Needed: 120,000 small gears a year, twelve for each pool robot, which run in greased motor gearboxes that fill with pool water. Each turns on a 2.0 mm acetal pin, 3 mm long, at 5.4 mm from the gearbox axis, between a 12-tooth acetal sun and a fixed 42-tooth acetal ring, all of module 0.4 and 20 degrees pressure angle; the faces on either side are 3.3 mm apart. At stall a tooth carries 3.4 N, in the fast stage the gear spins at about 5,000 rpm on its pin, and the assembler drops it in endways without seeing the teeth.

Sun and ring leave room for 15 teeth: 12 + 2 x 15 = 42. The gear is 3 mm wide, which leaves 0.3 mm of float between the faces.

Nylon would swell in water and close up the mesh. I choose injection moulded PBT-GF30, which takes up little water, is stiff and isn't the same plastic as its partners. Its glass can wear acetal, so the greased pair needs a wear test.

The tooth is 0.56 mm thick at its root, 0.86 mm below the tip. Over the 2.2 mm of full tooth width, 3.4 N at the tip bends it at 6 x 3.4 x 0.86 / (2.2 x 0.56²) = about 25 MPa. PBT-GF30 breaks at over 100 MPa, so the tooth holds at stall. The teeth are thinned by 0.04 mm for backlash. Over the last 0.4 mm at each end they are thinner and lower, so a gear dropped in endways finds its gaps.

The bore is 2.2 mm, with 0.2 mm of play on the pin and a lead-in at both ends, so the gear can go on either way up. About 1.4 mm of material remains between bore and tooth root.

The part in build123d (millimetres):

```python
"""Planet gear."""

import math
from build123d import *

PLAY = 0.2  # in running fits
LEAD_IN = 0.3
MODULE, PRESSURE_ANGLE, BACKLASH = 0.4, 20, 0.08
PLANET_TEETH = 15
GEAR_W = 3
GEAR_PIN_D = 2
TOOTH_LEAD, TOOTH_END_TIP, TOOTH_END_THINNER = 0.4, 0.2, 0.3  # the teeth's ends are pointed, so that they find their gaps
SIDES = (-1, 1)  # the two flanks of a tooth


def polar(r, degrees):
    return r * math.cos(math.radians(degrees)), r * math.sin(math.radians(degrees))


def teeth(count, root, tip, thinner):
    """An involute gear with a tooth on +x; root and tip are in modules from the pitch circle."""
    r = MODULE * count / 2
    base, r_root, r_tip = r * math.cos(math.radians(PRESSURE_ANGLE)), r - root * MODULE, r + tip * MODULE
    involute = lambda at: math.degrees(math.tan(math.acos(base / at)) - math.acos(base / at))
    half = lambda at: 90 / count - math.degrees(thinner / 2 / r) + involute(r) - involute(max(at, base))
    foot = max(base, r_root)
    with BuildSketch() as gear:
        with BuildLine():
            for k in range(count):
                a = k * 360 / count
                for side in SIDES:
                    ThreePointArc(*[polar(at, a + side * half(at)) for at in (foot, (foot + r_tip) / 2, r_tip)])
                    if foot > r_root:
                        Line(polar(r_root, a + side * half(foot)), polar(foot, a + side * half(foot)))
                Line(polar(r_tip, a - half(r_tip)), polar(r_tip, a + half(r_tip)))
                Line(polar(r_root, a + half(foot)), polar(r_root, a + 360 / count - half(foot)))
        make_face()
    return gear.sketch


def spur(count, width, pointed=2):
    """A spur gear from z = 0 up, with its teeth pointed at the lower end or at both."""
    full, end = teeth(count, 1.25, 0.9, BACKLASH / 2), teeth(count, 1.25, TOOTH_END_TIP, TOOTH_END_THINNER)
    with BuildPart() as gear:
        extrude(Plane.XY.offset(TOOTH_LEAD) * full, width - pointed * TOOTH_LEAD, dir=(0, 0, 1))
        for face, start in ((0, TOOTH_LEAD), (width, width - TOOTH_LEAD))[:pointed]:
            loft([Plane.XY.offset(start) * full, Plane.XY.offset(face) * end], ruled=True)
    return gear.part


def gear_bore(d):
    """A gear's bore, with a lead-in at each end."""
    with BuildPart() as bore:
        with BuildSketch(Plane.XZ):
            Polygon((0, 0), (d / 2 + 0.15, 0), (d / 2, LEAD_IN), (d / 2, GEAR_W - LEAD_IN), (d / 2 + 0.15, GEAR_W), (0, GEAR_W), align=None)
        revolve(axis=Axis.Z)
    return bore.part


with BuildPart() as planet:
    add(spur(PLANET_TEETH, GEAR_W))
    add(gear_bore(GEAR_PIN_D + PLAY), mode=Mode.SUBTRACT)

result = planet.part
```
